Under each swinging arm of a drone run two parallel links that keep the rotor boom upright. Please design the middle length of such a link.

An eye piece goes on each end. Its bore has to end up 132 mm from the bore at the other end, the same on every link, or the boom leans. The face of each eye piece lies 34 mm from its bore's centre. It is 7 mm across and has an M4 thread 10.5 mm deep.

The worst load is a hand pushing on a rotor: 73 N along the link, in compression. Full thrust and landing pull with less. The link swings 35° either way in open air, in dry weather. We need 480 a year, and every gram counts.

Length decides this part, so I set it by shoulders instead of by how far a thread is screwed in. The faces of the two eye pieces must stand 132 − 2 × 34 = 64 mm apart, and that is the length of the plain body between the shoulders.

The shoulders don't set how the eye pieces are turned about the rod. The pins at the two ends are parallel, but if the eye pieces are bored beforehand and then screwed home, one bore can stand up to 90° askew to the other; turning it back into line takes up to half a turn, which is 0.35 mm of length. So I ask the eye piece's designer to leave out the bore and the flats beside it, and to supply the piece threaded and anodised. Both are screwed home with thread locker. Once that has set, the flats are cut 6 mm apart and the bores 4.03 mm wide, all in one setting, with the bores parallel and 132 mm apart. Bores and flats stay bare metal, which dry weather allows; the pins get a little grease. An eye piece can't be changed by itself afterwards, so a worn link is replaced whole.

I use drawn 7075 rod of 5 mm, so the body needs no turning; only the ends are turned and threaded. Each end is 9 mm long: M4, then a relief 1.5 mm wide and 3 mm in diameter, so that the shoulder seats fully.

The relief is the weakest section: 73 N / 7.1 mm² = 10 MPa. As a 5 mm strut pinned 132 mm apart, the link buckles at about 1.2 kN. The part is 82 mm long overall and is anodised.

The model, in build123d:

```python
"""Rod."""

from build123d import *

ARM = 132  # between the eye pieces' bores, which are cut after both are screwed home
ROD_D = 5
ROD_END = 34
ROD_THREAD = 9
THREAD_RELIEF = 1.5
ADD = Mode.ADD


def outline(points):
    """A sketch through corners (u, v) or (u, v, radius)."""
    with BuildSketch() as sketch:
        Polygon(*[p[:2] for p in (points if signed_area(points) > 0 else points[::-1])], align=None)
        for u, v, radius in (p for p in points if len(p) > 2):
            fillet(sketch.vertices().sort_by_distance((u, v, 0))[0], radius)
    return sketch.sketch


def signed_area(points):
    return sum(a[0] * b[1] - b[0] * a[1] for a, b in zip(points, [*points[1:], points[0]])) / 2


def turned(profile, mode=ADD, at=Location()):
    """Revolves corners (r, z) about z."""
    revolve(at * Plane.XZ.location * outline(profile), Axis.Z.located(at), mode=mode)


ROD_L = ARM - 2 * (ROD_END - ROD_THREAD)

with BuildPart() as rod:
    turned([(0, 0), (1.5, 0), (2, 0.5), (2, ROD_THREAD - THREAD_RELIEF), (1.5, ROD_THREAD - THREAD_RELIEF), (1.5, ROD_THREAD), (ROD_D / 2, ROD_THREAD), (ROD_D / 2, ROD_L / 2), (0, ROD_L / 2)])
    mirror(about=Plane.XY.offset(ROD_L / 2))

result = rod.part
```
